Thumb control that sets a ratchet's direction. Datum: its pivot, on the floor of a recess in the head; z up, x forward.

- Recess: 1 mm deep, 3.2 mm radius round the pivot, opening rearward between walls at ±32°. These walls are the stops.
- Head: 5.6 mm hole down to z −3, then an open pocket to −10.4.
- Cover: 3.15 mm hole from −10.4, widened to 4.3 mm below −11.25 for an M1.6 × 4 screw with a 4 × 0.5 mm head. The screw holds this part in.
- Two pawls, 2.4 mm wide, pivot at x −4.3, y ±1.9, splayed 15°. Each throw must lift one by at least 3°, even with loose fits, and leave the other free.
- Detent: 2 mm ball and 2 mm spring at z −1.6, pressing with 5 to 10 N into notches in the 5.6 mm hole.
- Top at most z 6.
- Oily thumbs; 50,000 a year.

Thumb piece, journal, cam and pilot come as one zinc die casting. The loads are only springs and a thumb, and casting gives the cam's shape without machining. Black paint protects it.

The teardrop runs 8 mm from the pivot to the centre of its tip and stands 3 mm high. Against the ±32° walls it stops 48.7° either side. There the cam, 2.35 mm wide and reaching 2 mm back, lifts one pawl by 6.4° as drawn, or an estimated 3.4° at the loosest fits. At mid-throw it lifts neither, so the ratchet has no neutral.

The 5.5 mm journal turns in the head. A 2.1 mm cross hole for spring and ball opens under the thumb piece; a side core forms it. The cam fits within the journal's circle, so the stem can be pushed through from above.

A 3 mm pilot ends 0.15 mm beyond the screw's seat in the cover. The M1.6 screw therefore tightens on the pilot and leaves the lever free to turn.

CAD program (FreeCAD, mm):

```python
"""Lever."""

import math

import FreeCAD as App
import Part
from FreeCAD import Vector

FACE = 6.5  # half the head's thickness
RECESS_Z = 5.5
POCKET_Z = 2.5
COVER_T = 1.6
PILOT_SINK_H = 0.75
LEDGE_Z = COVER_T - FACE
LEVER_ROWS = [(0, 3, 0.9, 8), (1, 2.9, 0.85, 8), (3, 1.7, 0.65, 7.5)]  # height, radius of boss and tip, length
JOURNAL_D, PILOT_D, CAM_CORE = 5.5, 3, 1.6
CAM_BACK, CAM_W, CAM_CORNER = 2, 2.35, 0.5  # at mid-throw the cam lifts neither pawl, so there is no neutral
DETENT_HOLE = 2.1
DETENT_FLOOR = 2.1
DETENT_Z = 3.9 - RECESS_Z
THREAD_D, TAP_DRILL, TAP_DEPTH, DRILL_DEPTH = 1.6, 1.25, 4.6, 5.6  # M1.6
LEVER_PLAY = 0.15
STEM_END = PILOT_SINK_H - FACE - LEVER_PLAY - RECESS_Z


def teardrop(z, r, tip_r, length):
    """A round boss at the origin that runs out toward -x."""
    angle = math.acos((tip_r - r) / length)
    c, s = math.cos(angle), math.sin(angle)
    boss_start, boss_end = Vector(r * c, -r * s, z), Vector(r * c, r * s, z)
    tip_start = Vector(-length + tip_r * c, tip_r * s, z)
    tip_end = Vector(-length + tip_r * c, -tip_r * s, z)
    return Part.Wire([
        Part.Arc(boss_start, Vector(r, 0, z), boss_end).toShape(),
        Part.LineSegment(boss_end, tip_start).toShape(),
        Part.Arc(tip_start, Vector(-length - tip_r, 0, z), tip_end).toShape(),
        Part.LineSegment(tip_end, boss_start).toShape(),
    ])


def cam_section(z, inset):
    """The cam's round core and rounded back, drawn in by the inset."""
    core, back, w = CAM_CORE - inset, CAM_BACK - inset, CAM_W / 2 - inset
    x = -math.sqrt(core**2 - w**2)  # where the core meets the flanks
    corner_x, corner_y = CAM_CORNER - CAM_BACK, CAM_W / 2 - CAM_CORNER
    m = (CAM_CORNER - inset) * math.sqrt(0.5)
    core_start, core_end = Vector(x, -w, z), Vector(x, w, z)
    flank_end, back_start = Vector(corner_x, w, z), Vector(-back, corner_y, z)
    back_end, flank_start = Vector(-back, -corner_y, z), Vector(corner_x, -w, z)
    return Part.Wire([
        Part.Arc(core_start, Vector(core, 0, z), core_end).toShape(),
        Part.LineSegment(core_end, flank_end).toShape(),
        Part.Arc(flank_end, Vector(corner_x - m, corner_y + m, z), back_start).toShape(),
        Part.LineSegment(back_start, back_end).toShape(),
        Part.Arc(back_end, Vector(corner_x - m, -corner_y - m, z), flank_start).toShape(),
        Part.LineSegment(flank_start, core_start).toShape(),
    ])


tapped = True

lever = Part.makeLoft([teardrop(*row) for row in LEVER_ROWS], True, True)
top = max(lever.Faces, key=lambda face: face.CenterOfMass.z)
lever = lever.makeFillet(0.55, top.Edges)

# Journal with the detent's hole, cam and pilot
cam_top = POCKET_Z - RECESS_Z
lever = lever.fuse(Part.makeCylinder(JOURNAL_D / 2, -cam_top, Vector(0, 0, cam_top)))
lever = lever.cut(
    Part.makeCylinder(DETENT_HOLE / 2, JOURNAL_D, Vector(DETENT_FLOOR, 0, DETENT_Z), Vector(-1, 0, 0))
)

cam_length = POCKET_Z - LEDGE_Z - LEVER_PLAY
cam = Part.makeLoft(
    [
        cam_section(cam_top, 0),
        cam_section(cam_top - cam_length, cam_length * math.tan(math.radians(0.5))),
    ],
    True,
    True,
)
lever = lever.fuse(cam)

stem = Vector(0, 0, STEM_END)
lever = lever.fuse(Part.makeCylinder(PILOT_D / 2, COVER_T, stem))
if tapped:
    lever = lever.cut(Part.makeCylinder(THREAD_D / 2, TAP_DEPTH, stem))
    lever = lever.cut(Part.makeCylinder(TAP_DRILL / 2, DRILL_DEPTH, stem))

result = lever
Part.show(result)
```
